- The standing half of a fly reel's brake: it turns with the spool when line is wound in, and two pawls hold it when a fish runs.
- Datum: the axis, and the face to which a cork ring is bonded (60 mm outside, 42 mm inside, 1.5 mm thick). Distances run backward.
- Bearing 6000, 10 × 26 × 8 mm, front face at 2.8 mm. It takes the thrust, 465 N backward, through its outer ring.
- The spool's 20.5 mm hub ends at the datum, inside the ring.
- Pawls: pivots opposite each other on 39.5 mm radius, 0.55 to 3.35 mm behind the datum. Noses reach in to 30.2 mm radius and are made for 4.2 mm gaps.
- Torque 4.8 N·m, in either direction after a change of hand; catch within 15°.
- Three sprung click pins on 17 mm radius: 2.85 mm heads, 2 mm stems, 5 mm deep pockets.
- Frame pads begin at 34.8 mm radius.
- Salt water. 400 a year.

Thirty teeth catch within 12°. Their gaps have parallel sides, so they hold either way, and a 2.5 mm cutter fits the 1.25 mm corners. The roots lie level with the cork's edge, the tips at 32.5 mm radius.

A tooth is 4 mm thick and 2.3 mm wide at its narrowest. With all the torque on one pawl, bearing at the tooth's tip, 4.8 / 0.0325 = 148 N acts 1.3 mm above that: 6 × 148 × 1.3 / (4 × 2.3²) = 55 MPa, well inside 6061-T6. The disc is turned and milled from that alloy and hard anodised against the pawls' wear, with the bearing seat masked.

The bearing is pressed in from behind against a shoulder, so the thrust meets its outer ring squarely. A 39 mm boss, 6 mm thick, gives the click pins their 5 mm pockets and leaves a floor with 2.2 mm holes for the stems. In front, a 41.8 mm spigot centres the cork. It is 0.5 mm high, so 1 mm of cork stands above it.

The model, in CadQuery:

```python
"""Ratchet disc. z = 0 under the cork, which a spigot centres. The teeth are symmetric, to hold either way."""

from math import cos, radians, sin
import cadquery as cq

BRAKE_FACE = 43
DISC_BEARING_D = 26
DISC_BEARING_W = 8
DISC_SEAT_D, DISC_SHOULDER_D, DISC_BEARING = DISC_BEARING_D - 0.017, 23.5, 47.3
SPOOL_POSE = 5
TEETH, TOOTH_R, ROOT_R, GAP_W, GAP_CORNER = 30, 32.5, 30, 4.2, 1.25
DISC_T, DISC_HUB_D, DISC_BOSS_D, DISC_BOSS_T, DISC_SPIGOT = 4, 29, 39, 6, 0.5
CORK_ID = 42
CORK_T = 1.5
CORK_PLAY = 0.2
CLICKS = 3
CLICK_R = 17
CLICK_D = 3
CLICK_POCKET = 5
STEM_HOLE_D = 2.2
PAWL_REACH = 17
DISC_FACE = BRAKE_FACE + CORK_T
DISC_SEAT = DISC_BEARING - DISC_FACE
DISC_RIM_FILLET = 0.3
DISC_BACK = [(DISC_HUB_D / 2, DISC_SEAT + DISC_BEARING_W), (DISC_HUB_D / 2, DISC_BOSS_T), (DISC_BOSS_D / 2, DISC_BOSS_T),
             (DISC_BOSS_D / 2, DISC_T), (TOOTH_R, DISC_T)]
DISC_FRONT = [((CORK_ID - CORK_PLAY) / 2, -DISC_SPIGOT), ((CORK_ID - CORK_PLAY) / 2, 0), (TOOTH_R, 0)]
DISC_INSIDE = [(DISC_SEAT_D / 2, DISC_SEAT + DISC_BEARING_W), (DISC_SEAT_D / 2, DISC_SEAT), (DISC_SHOULDER_D / 2, DISC_SEAT),
               (DISC_SHOULDER_D / 2, -DISC_SPIGOT)]


def polar(radius, angle):
    return radius * cos(radians(angle)), radius * sin(radians(angle))


def facing(z):
    """The plane at z from which holes go toward the back."""
    return cq.Plane(origin=(0, 0, z), xDir=(1, 0, 0), normal=(0, 0, -1))


CLICK_SPOTS = [polar(CLICK_R, SPOOL_POSE + k * 360 / CLICKS) for k in range(CLICKS)]

disc = (
    cq.Workplane("XZ")
    .polyline(DISC_INSIDE + DISC_FRONT + DISC_BACK[::-1])
    .close()
    .revolve(360, (0, 0, 0), (0, 1, 0))
    .faces(">Z")
    .edges()
    .fillet(DISC_RIM_FILLET)
)

gap = cq.Sketch().rect(2 * GAP_W, GAP_W).vertices().fillet(GAP_CORNER)
gaps = (
    cq.Workplane("XY")
    .polarArray(ROOT_R + GAP_W, -PAWL_REACH, 360, TEETH)
    .placeSketch(gap)
    .extrude(DISC_T)
)

result = (
    disc.cut(gaps)
    .copyWorkplane(cq.Workplane(facing(-DISC_SPIGOT)))
    .pushPoints([(x, -y) for x, y in CLICK_SPOTS])
    .cboreHole(STEM_HOLE_D, CLICK_D, DISC_SPIGOT + CLICK_POCKET)
)
```
